Job: a rail along the back of the hand, on which a motor carriage is set fore and aft and clamped. It also ties the hand shell to the wrist hinge.

Take y = 0 at the middle of the motor housing, positive toward the elbow, and z = 0 at the rail's underside. The hand shell, 3 mm thick, lies under it with M3 screws at y = -9 and 12. The wrist arch's tongue, also 3 mm, has M3 screws at 44 and 60. All four come from below.

The carriage is 35.5 mm long. Its T-slot is 14.1 mm wide and 4.1 mm high, with its roof at z = 8.5 and a throat 9.2 mm wide; its lips reach down to z = 2. Two M3 screws press on the rail's flank at z = 6.5. Travel is to be about 25 mm, with the carriage's front end between y = -21 and 3.5, and a stop at each end.

Bending reaches 8.4 N m at y = 60. Keep it light. Yearly need: 500.

The carriage's slot asks for a T-section: a head 14 mm wide and 4 mm thick on a neck 9 mm wide, 8.5 mm high in all. I mill it from 6061, because the neck ends part-way along and that end does a job. From y = 40 the rail keeps its full width, and the carriage stops against that shoulder: its lips meet the 1.6 mm radius in the shoulder's corners at about y = 39, which leaves its front end at 3.5. At the front, a button-head screw in the top at y = -24 is the other stop; without it, the carriage can be slid on.

The rail is 92 mm long, from -28 to 64. Blind M3 threads, 6.4 mm deep, take the four screws from below, so the running face stays whole.

Between the screws, pockets 6 mm wide lighten it from below. They leave 1.5 mm walls in the neck and a 1.8 mm roof. That section has a modulus of about 50 mm³, so even the full 8.4 N m would give only about 170 MPa. Black anodising finishes the running faces.

The model, in CadQuery:

```python
"""Hand rail. T-section on the back of the hand; the carriage stops against its full-width rear part."""

import cadquery as cq

RAIL_Y, RAIL_BOTTOM, RAIL_HEAD_Z, RAIL_TOP, RAIL_WIDTH, RAIL_NECK, RAIL_STOP_Y, RAIL_SCREW_Y = (-28, 64), -36.5, -32, -28, 14, 9, 40, -24
SHELL_SCREW_Y = (-9, 12)
TONGUE_SCREW_Y = (44, 60)
WEB = 1.8


def tapped(points, size, depth):
    """Cutter for blind tapped holes up from the bottom, with the tap drill running on."""
    holes = cq.Workplane("XY").pushPoints(points)
    thread = holes.circle(size / 2).extrude(depth)
    drill = holes.circle((size - THREAD_PITCH[size]) / 2).extrude(depth + 1.6 * THREAD_PITCH[size], combine=False)
    return thread.union(drill)


THREAD_PITCH = {2: 0.4, 2.5: 0.45, 3: 0.5, 4: 0.7}

(front, rear), high = RAIL_Y, RAIL_TOP - RAIL_BOTTOM
rail = (
    cq.Workplane("XY")
    .center(0, (front + rear) / 2)
    .rect(RAIL_WIDTH, rear - front)
    .extrude(high)
    .edges("|Z")
    .fillet(1)
)
sides = (
    cq.Workplane("XY")
    .pushPoints([(side * (RAIL_NECK / 2 + 5), RAIL_STOP_Y - 50) for side in (1, -1)])
    .rect(10, 100)
    .extrude(RAIL_HEAD_Z - RAIL_BOTTOM)
    .edges("|Z")
    .fillet(1.6)
)
rail = rail.cut(sides)

# lightening pockets
screws = RAIL_SCREW_Y, *SHELL_SCREW_Y, *TONGUE_SCREW_Y
for a, b in zip(screws, screws[1:]):
    pocket = cq.Workplane("XY").center(0, (a + b) / 2).slot2D(b - a - 6.5, 6, 90).extrude(high - WEB)
    rail = rail.cut(pocket)

rail = rail.cut(tapped([(0, y) for y in (*SHELL_SCREW_Y, *TONGUE_SCREW_Y)], 3, 6.4))
rail = rail.cut(cq.Workplane("XY").center(0, RAIL_SCREW_Y).circle(3 / 2).extrude(high))

result = rail
```
